This is the left half of a toy robot's gear case, and the base on which a child builds up the gears. Datum: the wheel's axle at mid-width; x left, y back, z up.

- Steel pins of 2 mm along x, at (y, z): axle (0, 0), ending at x 11.7; crown gear (0, 15.5) and step gear (10.4, 14.3), both ending at 10; idler (11.6, 6.9), from 1.9 to 11.9, grooved at its left end and held by this half alone. Lengths other than the idler's vary by ±0.5.
- Hub faces toward this half: wheel 8.4, crown 3.6, step 7.3, idler 7.3.
- The wheel is 19.4 across, the idler 10.4. Fingers stay off the idler from below.
- The right half meets at x 7.6, with a 3.8 spigot, 1 long, at (−16.2, 12), drilled for a 2 mm tapping screw, and a 2 mm dowel, 2.2 long, at (18.2, 21.9).
- The body's underside is at z 24.3. Screw bosses end at z 21.1, at x 14.15, y ±7. Two legs hang from it outside this half, at x 11.95 to 16.1, y ±13.2 to ±19, and end at z 9.9; stirrups on this half carry them on down to z 3.9.
- A screwdriver passes at y 0, outside x 13.2.
- Idler teeth, centred at x 6.05, push with up to 4 N per mesh if the wheel is held.
- 50,000 a year.

Because the case is built up lying on this half, every pin stands in a boss and every piece drops straight down. ABS, injection moulded, gives a rimmed plate of 1.3 mm with all the bosses in one draw. Only the two screw lugs under the body need a side core.

Boss tips stop 0.1 mm from the crown gear's hub and 0.2 mm from the others. The holes for the axle and the two long pins are blind and 0.35 mm deeper than the nominal pin. So are the right half's, and the 0.7 mm together takes a pin that is 0.5 mm too long, so it does not pry the halves apart.

The idler's pin has no second support, so it is pressed in. Its load is small: two meshes give at most 8 N, 1.45 mm from the boss, or 8 × 1.45 / 0.785 = 15 MPa in the steel.

A curved guard wraps under the idler with 0.5 mm of room. The axle's boss ends at x 13.1, just short of the screwdriver's path. A sunk seat takes the screw that closes the case.

The model, in CadQuery:

```python
"""Cheek left. The gear case is built up on it, each piece straight down its pin."""

import math
import cadquery as cq

WALL = 1.3
DRAFT, LEAST_DRAFT = 0.7, 0.55  # degrees
PLAY = 0.1  # on the diameter, round the right half's spigot and dowel
KNURL_PRESS = 0.02  # the crests of the idler's grooved pin stand 0.05 higher and bite
LEAD_IN = 0.3
SHAFT_D = 2  # axle and gear pins
CLEAR_D = 2.3
RECESS_D = 4.2
BOSS_D = 4.2
FLOOR = 24.3
HANGER_X, HANGER_LOW, LUG_LOW = 14.15, 21.1, 19.3  # the screws that go up into the body
FINE, COARSE = 0.5, 0.75  # modules
ADDENDUM = 0.9
PINION_TEETH = 10
STEP_TEETH = 32
STEP_PINION_TEETH, IDLER_TEETH, WHEEL_TEETH = 8, 12, 24
CROWN_Z, STEP_Z = 15.5, 14.3
CROWN_X = (-4.6, 3.6)
STEP_X = (-5, 7.3)
IDLER_X = (1.9, 7.3)
END_PLAY = 0.2
CROWN_PLAY = 0.1  # between the crown gear's hub and its boss
PIN_L = 20
IDLER_PIN_L = 10
AXLE_END, AXLE_BOSS_X = 11.7, 13.1  # the axle's left end, and the outer faces of its bosses
PIN_ROOM = 0.35  # beyond each end of axle and gear pins, for the length tolerance of ISO 2338
CLOSE_BORE = 2.1
RIM_X = 3.5
SHROUD_R = 9.7
WHEEL_FACE_X = 8.4
CHEEK_IN, CHEEK_OUT, CHEEK_Y, CHEEK_KNEE = 7.6, 11.9, 20.6, 8
CASE_SCREW_Y, CASE_LUG_W, CASE_LUG_X = 7, 5.4, 17.2
BAR_SCREW, BAR_SEAT, BAR_SPIGOT_D, BAR_SPIGOT_L = (-16.2, 12), 9.8, 3.8, 1
DOWEL_AT, DOWEL_D, DOWEL_L = (18.2, 21.9), 2, 2.2
GUARD_GAP, GUARD_T = 0.5, 1.1  # round the idler
STIRRUP_X, STIRRUP_Y, STIRRUP_Z = 16.1, (11.8, 19), (3.9, 9.9)
SIDES = (-1, 1)


def sin(degrees):
    return math.sin(math.radians(degrees))


def cos(degrees):
    return math.cos(math.radians(degrees))


def tan(degrees):
    return math.tan(math.radians(degrees))


def polar(radius, degrees):
    return radius * cos(degrees), radius * sin(degrees)


def bearing(a, b):
    return math.degrees(math.atan2(b[1] - a[1], b[0] - a[0]))


WHEEL_AT, CROWN_AT = (0, 0), (0, CROWN_Z)
STEP_AT = (math.sqrt((FINE * (PINION_TEETH + STEP_TEETH) / 2) ** 2 - (CROWN_Z - STEP_Z) ** 2), STEP_Z)
TO_IDLER, IDLER_TO_STEP, TO_STEP = COARSE * (WHEEL_TEETH + IDLER_TEETH) / 2, COARSE * (IDLER_TEETH + STEP_PINION_TEETH) / 2, math.hypot(*STEP_AT)
IDLER_AT = polar(TO_IDLER, bearing(WHEEL_AT, STEP_AT) - math.degrees(math.acos((TO_IDLER**2 + TO_STEP**2 - IDLER_TO_STEP**2) / (2 * TO_IDLER * TO_STEP))))


def rectangle(x0, x1, y0, y1, radius=0):
    sketch = cq.Sketch().push([((x0 + x1) / 2, (y0 + y1) / 2)]).rect(abs(x1 - x0), abs(y1 - y0)).reset()
    if radius:
        sketch = sketch.vertices().fillet(radius).reset()
    return sketch


def side_view(inset):
    y, knee, tip = CHEEK_Y - inset, CHEEK_KNEE + inset * 0.55, inset * 1.2 - 3.6
    top = FLOOR - inset
    return (
        cq.Sketch()
        .polygon([(-y, top), (-y, knee), (0, tip), (y, knee), (y, top), (-y, top)])
        .vertices(">>Y[1]")
        .fillet(3 - inset)
        .reset()
        .vertices("<Y")
        .fillet(4 - inset)
        .reset()
    )


def prism(sketch, start, end, draft=DRAFT):
    """Extrudes a sketch in y and z from x = start to x = end, narrowing on its way."""
    solid = cq.Workplane("YZ", origin=(start, 0, 0)).placeSketch(sketch).extrude(abs(end - start), taper=draft)
    return solid if end > start else solid.mirror("YZ", (start, 0, 0))


def peg(at, diameter, start, end, draft=DRAFT):
    """A round boss or hole from x = start to x = end, narrowing on its way."""
    length = abs(end - start)
    base, along = cq.Vector(start, *at), cq.Vector(math.copysign(1, end - start), 0, 0)
    if draft:
        solid = cq.Solid.makeCone(diameter / 2, diameter / 2 - length * tan(draft), length, base, along)
    else:
        solid = cq.Solid.makeCylinder(diameter / 2, length, base, along)
    return cq.Workplane(obj=solid)


def hole(at, diameter, mouth, end, lead_in=LEAD_IN):
    """A straight hole from its mouth to level end, with a lead-in."""
    tool = peg(at, diameter, mouth, end, 0)
    if lead_in:
        tool = tool.union(peg(at, diameter + 2 * lead_in, mouth, mouth + math.copysign(lead_in, end - mouth), 45))
    return tool


def bore(at, diameter, mouth, end, lead_in=0.2):
    """A deep hole on a tapered core pin, true to size at level end."""
    wide = diameter + 2 * abs(end - mouth) * tan(LEAST_DRAFT)
    return peg(at, wide, mouth, end, LEAST_DRAFT).union(
        peg(at, wide + 2 * lead_in, mouth, mouth + math.copysign(1.5 * lead_in, end - mouth), 45)
    )


def sector(centre, inner, outer, angles, start, end):
    """Part of a ring, counter-clockwise between two angles, narrowing from x = start to x = end."""
    ring = peg(centre, 2 * outer, start, end, LEAST_DRAFT).cut(peg(centre, 2 * inner, start, end, -LEAST_DRAFT))
    corners = [polar(3 * outer, angle) for angle in (angles[0], sum(angles) / 2, angles[1])]
    points = [centre] + [(centre[0] + u, centre[1] + v) for u, v in corners] + [centre]
    return ring.intersect(prism(cq.Sketch().polygon(points), start, end, LEAST_DRAFT))


plate, idler_r = CHEEK_OUT - WALL, COARSE * (IDLER_TEETH / 2 + ADDENDUM) + GUARD_GAP

# A rimmed plate, two stirrups and two screw lugs
half = (
    prism(side_view(0), CHEEK_OUT, CHEEK_IN, LEAST_DRAFT)
    .cut(prism(side_view(1.2), CHEEK_IN, plate))
    .cut(peg(WHEEL_AT, 2 * SHROUD_R + 1.2, CHEEK_IN, WHEEL_FACE_X + 0.6))
)
for j in SIDES:
    near, far, low, high = j * STIRRUP_Y[0], j * STIRRUP_Y[1], *STIRRUP_Z
    lug = rectangle(j * CASE_SCREW_Y - CASE_LUG_W / 2, j * CASE_SCREW_Y + CASE_LUG_W / 2, LUG_LOW, HANGER_LOW)
    half = (
        half.union(prism(rectangle(near, far, low, high, 0.8), CHEEK_OUT, STIRRUP_X))
        .cut(prism(rectangle(near + j * 1.1, far - j * 1.1, low + 1.1, high - 1.1, 0.3), STIRRUP_X, CHEEK_OUT))
        .union(prism(lug, CHEEK_OUT, CASE_LUG_X, LEAST_DRAFT))
    )
hangers = (
    cq.Workplane("XY", origin=(0, 0, LUG_LOW))
    .pushPoints([(HANGER_X, j * CASE_SCREW_Y) for j in SIDES])
    .circle(CLEAR_D / 2)
    .extrude(HANGER_LOW - LUG_LOW)
)
half = half.cut(hangers).union(peg(WHEEL_AT, BOSS_D + 0.4, CHEEK_OUT, AXLE_BOSS_X))

# Guard round the idler, up to the wheel's shrouds
guard = (
    sector(IDLER_AT, idler_r, idler_r + GUARD_T + 0.2, (-150, 20), CHEEK_OUT, RIM_X)
    .union(sector(IDLER_AT, 1, idler_r + 0.5, (-150, 20), CHEEK_OUT, plate))
    .cut(peg(WHEEL_AT, 2 * (SHROUD_R + GUARD_GAP), 0, WHEEL_FACE_X + 0.6))
)
half = half.union(guard)

# Bosses for axle, gear pins, and the right half's dowel and spigot
for at, tip in ((CROWN_AT, CROWN_X[1] + CROWN_PLAY), (STEP_AT, STEP_X[1] + END_PLAY)):
    half = half.union(peg(at, BOSS_D, plate, tip)).cut(bore(at, SHAFT_D + 0.03, tip, PIN_L / 2 + PIN_ROOM))
half = (
    half.union(peg(IDLER_AT, BOSS_D + 0.4, plate, IDLER_X[1] + END_PLAY))
    .union(peg(IDLER_AT, BOSS_D, CHEEK_OUT, IDLER_X[0] + IDLER_PIN_L + 1.1))
    .cut(hole(IDLER_AT, SHAFT_D - KNURL_PRESS, IDLER_X[1] + END_PLAY, IDLER_X[0] + IDLER_PIN_L, 0.2))
    .union(peg(WHEEL_AT, BOSS_D + 0.4, plate, WHEEL_FACE_X + END_PLAY))
    .cut(hole(WHEEL_AT, CLOSE_BORE, WHEEL_FACE_X + END_PLAY, AXLE_END + PIN_ROOM, 0.2))
    .union(peg(DOWEL_AT, BOSS_D, plate, CHEEK_IN))
    .cut(hole(DOWEL_AT, DOWEL_D + PLAY, CHEEK_IN, CHEEK_IN + DOWEL_L + 0.5))
    .union(peg(BAR_SCREW, RECESS_D + 2.4, plate, CHEEK_IN, 0))
    .cut(peg(BAR_SCREW, RECESS_D - 0.1, CHEEK_OUT, BAR_SEAT, 0))
    .cut(hole(BAR_SCREW, CLEAR_D, BAR_SEAT, CHEEK_IN, 0))
    .cut(hole(BAR_SCREW, BAR_SPIGOT_D + PLAY, CHEEK_IN, CHEEK_IN + BAR_SPIGOT_L))
)

result = half
```
